Splashing water and dust must stay out of a servo motor's terminal box, and this gasket seals its lid, at up to about 97 °C. The lid measures 87 x 55 mm and stops 0.8 mm above the box's rim on four round feet of 6.5 mm, centred 36.5 and 21.5 mm from the centre lines, with a lid screw through each; the rim's opening is 77.4 x 46.4 mm, its corners are filled by screw bosses of about 5.4 mm radius round the same centres, and its wall is 2.3 mm wide at the narrowest. Fitters take the lid off to wire the motor, and 3,000 gaskets are needed a year.

With the gap fixed at 0.8 mm by the feet, the free choice is the sheet. I take 1 mm nitrile rubber, which the feet stop at 20 % squeeze however hard the screws are tightened. At 97 °C nitrile has little margin, so its ageing needs a test.

The outline is 86 x 54.5 mm, just inside the lid's edge. Along the walls the opening follows the rim's inner edge, so the whole 2.3 mm seals.

At the corners the rubber passes inside the screws, with 3 mm between the opening and each foot's hole, about 2 mm of it on the boss. Water that creeps down a screw is then still outside the seal, and the screws need no washers of rubber. The holes are 6.9 mm, so the feet meet bare metal without pinching the sheet. It is flat, so one stroke of a steel-rule die cuts outline, opening and holes.

CAD program (CadQuery, mm):

```python
"""Lid gasket."""

import math
import cadquery as cq

CAST_R = 1
GASKET_T = 1
STANDOFF_D = 6.5
BOX = (83, 52)
BOX_WALL = 3.4  # at the floor
LID = (87, 55)
LID_R = 2
LID_SCREW = (36.5, 21.5)
LID_BOSS_D = 12
LID_SCREWS = [(i * LID_SCREW[0], k * LID_SCREW[1]) for i in (-1, 1) for k in (-1, 1)]


def box_room(grow, boss_d, height):
    """The inside of the box, less the four corner bosses."""
    bosses = (
        cq.Workplane("XY")
        .pushPoints([(x + math.copysign(boss_d / 2, x), y + math.copysign(boss_d / 2, y)) for x, y in LID_SCREWS])
        .rect(2 * boss_d, 2 * boss_d)
        .extrude(height)
        .edges("|Z")
        .fillet(boss_d / 2)
    )
    return (
        cq.Workplane("XY")
        .rect(BOX[0] - 2 * BOX_WALL + 2 * grow, BOX[1] - 2 * BOX_WALL + 2 * grow)
        .extrude(height)
        .cut(bosses)
        .edges("|Z")
        .filter(lambda e: abs(e.Center().x) > LID_SCREW[0] + 0.1 or abs(e.Center().y) > LID_SCREW[1] + 0.1)
        .fillet(CAST_R)
    )


gasket = (
    cq.Workplane("XY")
    .rect(LID[0] - 1, LID[1] - 0.5)
    .extrude(GASKET_T)
    .edges("|Z")
    .fillet(LID_R)
    .cut(box_room(0.6, LID_BOSS_D + 1, GASKET_T))
    .faces(">Z")
    .workplane(origin=(0, 0, 0))
    .pushPoints(LID_SCREWS)
    .hole(STANDOFF_D + 2 * 0.2)
)

result = gasket
```
